Nothing may dribble from a burette's outlet when the user lets go, so a sprung 4 mm glass ball closes the way, and it needs a seat that also keeps ball and spring inside their spigot. The spigot's bore is 5.1 mm, held to 0.04 mm either way, and its end face is 6.6 mm across; the ball's centre must rest 3.4 mm inside that face, where the spring pushes it outward with 0.12 N, and the socket that the spigot plugs into ends 1 mm beyond the face. The valve has to hold back 0.017 bar of standing liquid, and pressure trapped behind the ball can reach 4.5 bar. It is always wet with watery or alcoholic titrants, acids or bases up to 1 mol/L, at 15 to 40 C. Quantity: 10,000 a year.

A 45 degree cone, opening from 2 to 4 mm, lets the ball find its own centre. They touch on a 2.8 mm circle of 6.3 mm², so the valve opens at 0.12/6.3 = 0.019 MPa, or 0.19 bar. That is eleven times the standing head.

The seat is pressed in, and this fit is also the only seal round it. The plug is 5.18 mm across, held to +0.08/0, which gives 0.04 to 0.20 mm of interference over a length of 2.3 mm. A small chamfer starts it in the bore.

A 0.8 mm flange stops on the spigot's end and so sets the ball's position and the spring's force. Pressure trapped behind the ball pushes the seat outward with 0.45 × π/4 × 5.1² = 9 N. If the fit ever slipped, the flange would meet the socket's floor after 0.2 mm.

ETFE resists the liquids and can be injection moulded to these sizes. The core pins meet where the throat joins the cone, clear of the circle that the ball touches.

The part in CadQuery (millimetres):

```python
"""Discharge seat. Pressed into the selector's spigot, it shuts ball and spring in."""

import cadquery as cq

GRIP = 0.08
SOCKET_Y = -21.5
OUT_D = 7
SEAT_BORE, SEAT_FLANGE, SEAT_L = 5.1, 0.8, 2.6  # the discharge valve's seat
SPIGOT_END = SOCKET_Y - 0.2 - SEAT_FLANGE
OUT_APEX = SPIGOT_END - 0.6

r, apex = (SEAT_BORE + GRIP) / 2, SPIGOT_END - OUT_APEX

result = (
    cq.Workplane("XZ")
    .polyline([
        (1.1, -SEAT_FLANGE),
        (OUT_D / 2 - 0.2, -SEAT_FLANGE),
        (OUT_D / 2 - 0.2, 0),
        (r, 0),
        (r, SEAT_L - 0.3),
        (r - 0.15, SEAT_L),
        (SEAT_L - apex, SEAT_L),
        (1, apex + 1),
    ])
    .close()
    .revolve(360, (0, 0, 0), (0, 1, 0))
)
```
